- Clamps the end of a tensioned 1.8 mm bone wire on a fixator ring. The surgeon slides it onto the straight wire, then tightens a nut below the ring.
- Datum: the ring's upper face, z upward.
- Ring: 8 mm thick, hole 8.2 mm.
- Beneath the bolt's head stands a grooved round seat, 15 mm across. Two heights are in use: top at z = 6.2 with the wire's axis at 5.8, or top at 8.05 with the axis at 7.65. One bolt must serve both.
- The wire crosses the bolt's own axis and stands 0.5 mm proud of the seat.
- Nut: M8, 6.8 mm high, tightened to 10 N m.
- The wire must not slip at 1,200 N.
- Worn on the body for months; one steam cycle.
- 2,400 a year.

The wire must cross the bolt's axis, so the shank has a 2 mm cross hole close under the head. The hole's centre lies 0.7 mm below the head's face, so the same drill also cuts a groove 0.3 mm deep in the head. The wire then keeps a gap of 0.2 mm open between seat and head, and takes the whole clamping force.

At 10 N m the nut pulls with about 10/(0.2 × 0.008) = 6.2 kN. Beside the hole 34 mm² remain, at 180 MPa; cold-drawn 316 yields at 450. Two faces at a friction of 0.2 hold 2.5 kN, twice the need.

The blank is cross-drilled first, then turned and threaded, so the drill meets solid bar and not a corner. The head's hexagon is milled last, lined up by a pin in the hole.

The shank is 26.7 mm long: with the higher seat 3.6 mm stands past the nut. The 14 mm thread starts 1.7 mm above the nut with the lower seat. The head's corners, 14.9 mm across, match the seat's 15 mm.

The head is a hexagon 12.9 mm across flats, and the surgeon holds it with a second 13 mm spanner while the nut is tightened. A round head would give a spanner no hold. About half of the nut's 10 N m, 5 N m, passes through the thread into the bolt. Only the seat's friction on the ring would resist it, with 6.2 kN × 0.15 × 5.9 mm = 5.5 N m, and less on a wet ring; if the seat slipped, bolt and seat would turn with the nut and bend the wire. Two flats parallel to the wire would lay the spanner's handle along it, toward the leg or into the tensioner; a hexagon also takes the spanner from the side. Two of its corners lie on the wire's line, so the groove in the head stays 14.9 mm long.

The part in FreeCAD (millimetres):

```python
"""Wire bolt. z counts from the head's underside, which stands 6.4 above the ring's upper face on the lower seat and 8.25 on the higher.
The wire passes through a hole on the axis, which also grooves the head. 10 N m on the nut put 180 MPa in the 34 mm2 beside it,
and hold 2.5 kN in the wire."""

import FreeCAD as App
import Part
from FreeCAD import Vector

WIRE_HEAD_D = 15
WIRE_HEAD_H = 5.3
WIRE_HEAD_AF = 12.9  # a hexagon for the nut's spanner of 13
WIRE_BOLT_D = 8
WIRE_BOLT_L = 26.7
WIRE_GROOVE = 2
HEAD_GROOVE = 0.3  # the wire lies so deep in the bolt's head


def turned(profile):
    """A body of revolution about z from corners (radius, z)."""
    points = [Vector(0, r, z) for r, z in profile]
    face = Part.Face(Part.makePolygon(points + points[:1]))
    return face.revolve(Vector(0, 0, 0), Vector(0, 0, 1), 360)


WIRE_BOLT_PROFILE = [(0, -WIRE_BOLT_L), (WIRE_BOLT_D / 2 - 1, -WIRE_BOLT_L), (WIRE_BOLT_D / 2, 1 - WIRE_BOLT_L), (WIRE_BOLT_D / 2, 0), (WIRE_HEAD_D / 2, 0),
                     (WIRE_HEAD_D / 2, WIRE_HEAD_H - 0.5), (WIRE_HEAD_D / 2 - 0.5, WIRE_HEAD_H), (0, WIRE_HEAD_H)]
WIRE_HOLE_Z = HEAD_GROOVE - WIRE_GROOVE / 2

bolt = turned(WIRE_BOLT_PROFILE)
for turn in (0, 60, 120):  # the hexagon's flats; two of its corners lie on the wire's line
    flats = Part.makeBox(2 * WIRE_HEAD_D, WIRE_HEAD_AF, 3 * WIRE_BOLT_L,
                         Vector(-WIRE_HEAD_D, -WIRE_HEAD_AF / 2, -1.5 * WIRE_BOLT_L))
    flats.rotate(Vector(0, 0, 0), Vector(0, 0, 1), turn)
    bolt = bolt.common(flats)
bolt = bolt.cut(Part.makeCylinder(WIRE_GROOVE / 2, 2 * WIRE_HEAD_D, Vector(WIRE_HEAD_D, 0, WIRE_HOLE_Z), Vector(-1, 0, 0)))

result = bolt.removeSplitter()
Part.show(result)
```
